Two small electrodes on a robotic mower tell it that it's raining: water between them passes a tiny current. You're designing the electrode.

1. It stands in a 2.6 mm hole through a 3 mm plastic floor. The second one is 8 mm away, centre to centre.
2. The floor's top is the bottom of a dish 1.2 mm deep that catches the rain. At least 3 mm must stay free between the two electrodes there.
3. Below, a 1.3 mm wire is joined to its end. The joint is then covered in resin, in a cup that ends 10.4 mm below the floor's top.
4. It must not be pushed through the floor by a finger.
5. It stays wet for hours, carries current and may not corrode.

We need 40,000 a year.

A wet electrode that carries current corrodes fast in plain or plated steel, so this one is 304 stainless throughout. The shape is a small rivet, which is what cold heading makes from wire with no waste.

The head is 4.2 mm across. It covers the 2.6 mm hole, stops the pin from being pushed through, and leaves 3.8 mm between the two heads for the water to bridge. At 1.4 mm high it stands just above the dish's rim, with its edge rounded by 0.5 mm.

The stem is 2.5 mm thick and 9 mm long. After the 3 mm floor, 6 mm is left for the wire and for the resin to grip, and it still ends 1.4 mm inside the cup. The tip narrows to 2 mm so that it finds its hole.

CAD program (CadQuery, mm):

```python
"""Rain pin."""

import cadquery as cq

result = (
    cq.Workplane("XZ")
    .moveTo(0, -9)
    .lineTo(1, -9)
    .lineTo(1.25, -8.6)
    .lineTo(1.25, 0)
    .lineTo(2.1, 0)
    .lineTo(2.1, 1.4 - 0.5)
    .tangentArcPoint((2.1 - 0.5, 1.4), relative=False)
    .lineTo(0, 1.4)
    .close()
    .revolve(360, (0, 0, 0), (0, 1, 0))
)
```
